A threaded ring, Ø90, sets the preload of a bearing and must not turn afterwards. Its face ends about 1.5 mm proud of the cover round it, a little more or less from unit to unit. Design the small part that locks it from one M5 thread in the cover, 51 from the ring's axis, so 6 outside the ring's edge. Nothing may stand more than 6 mm above the cover, because a plate is bolted across on one side. The place is dry but may see some coolant; the fitter must be able to release and reset it many times. Make 300 a year.

The ring stands proud, so a flat strap would tilt by about 6° and bend the screw. I give the strap a heel 1.5 high that stands on the cover, while the opposite edge bears on the ring. It rocks on the heel and finds contact whatever the exact height.

It is a Ø16 disc, 5 thick, and reaches 2 mm over the ring's edge. The heel begins 6 from the screw, as far as the ring's edge on the other side, so the screw's pull divides about evenly. The screw is countersunk: with its head flush the whole stands 5 high, under the 6 allowed.

I laser-cut it from C45 plate, drill and countersink it, and mill the relief that leaves the heel. It is then hardened, since its two narrow edges take the whole force, and blackened.

The model, in FreeCAD:

```python
"""Clamp for the threaded ring. A round strap about its screw's axis, with z = 0 on the cover's face: its heel, toward +y, stands on the cover, and it rocks until its toe, toward -y, bears on the ring's rim."""

import FreeCAD as App
import Part
from FreeCAD import Vector

CLEAR = {4: 4.5, 5: 5.5, 6: 6.6, 8: 9, 10: 11, 12: 13.5}
CLAMP_D, CLAMP_T, CLAMP_SINK = 16, 5, 11.2  # sunk for ISO 10642 M5
CLAMP_HEEL, CLAMP_RISE = 6, 1.5  # from the screw to the heel, and the heel's height

clamp = Part.makeCylinder(CLAMP_D / 2, CLAMP_T)
clamp = clamp.cut(Part.makeBox(2 * CLAMP_D, CLAMP_D, CLAMP_RISE, Vector(-CLAMP_D, CLAMP_HEEL - CLAMP_D, 0)))
clamp = clamp.cut(Part.makeCylinder(CLEAR[5] / 2, CLAMP_T + 2, Vector(0, 0, -1)))
# a 90 degree countersink is as deep to its tip as its radius
sink = CLAMP_SINK / 2
clamp = clamp.cut(Part.makeCone(0, sink, sink, Vector(0, 0, CLAMP_T - sink)))

result = clamp.removeSplitter()
Part.show(result)
```
